A motor's rotor core, about 4 kg of steel sheets and magnets, is threaded on eight rods and slid along the shaft against a collar. This part closes the free end and keeps the core there.

- Shaft seat: 26.04 mm ±0.0065, austenitic stainless, with a 4 mm slot along it; 7 mm of it remain behind the core.
- Rods: 5 mm, on a 53 mm circle, pointed; they end 6 mm behind the core and are bonded in.
- The magnets' ends lie 0.5 mm from this part, which must not short them.
- The stator's bore is 70 mm.
- Endwise load: 200 N from 5 g bumps.
- 3,000 rpm, 115 °C.
- 3,000 a year.

Being so close to the magnets, the ring must be non-magnetic. Stainless 303 also expands like the shaft, so the fit stays the same when hot.

It is shrunk on, which needs no thread or groove in the shaft. The bore is 26 H6. At the loosest, 0.02 mm of grip remains: about 63 MPa over a 5 mm contact length, which at a friction of 0.15 holds over 3 kN against the 200 N asked.

The ring is 6 mm thick, level with the rods' ends. At 68 mm across it clears the stator by 1 mm a side and still covers the magnets and rods. The eight holes are 5.3 mm, so the pointed rods guide the hot ring home without jamming, and the bond fills the play. It is turned, then drilled, with 0.5 mm chamfers on bore and rim.

CAD program (FreeCAD, mm):

```python
"""Rear end ring."""

from math import cos, radians, sin

import FreeCAD as App
import Part
from FreeCAD import Vector

LEAD_IN = 0.5
POLES = 8
BAR_CIRCLE = 53
RING_D = 68
RING_THICK = 6
ROTOR_BORE = 26
RING_BAR_HOLE = 5.3


def polar(r, angle):
    return Vector(r * cos(radians(angle)), r * sin(radians(angle)), 0)


def circle_of(d, count, first=0):
    return [polar(d / 2, first + 360 * k / count) for k in range(count)]


BAR_PLACES = circle_of(BAR_CIRCLE, POLES)
bore = ROTOR_BORE

ring = Part.makeCylinder(RING_D / 2, RING_THICK)
ring = ring.cut(Part.makeCylinder(bore / 2, RING_THICK))
ring = ring.makeChamfer(LEAD_IN, [e for e in ring.Edges if isinstance(e.Curve, Part.Circle)])
ring = ring.cut([Part.makeCylinder(RING_BAR_HOLE / 2, RING_THICK, p) for p in BAR_PLACES])

result = ring
Part.show(result)
```
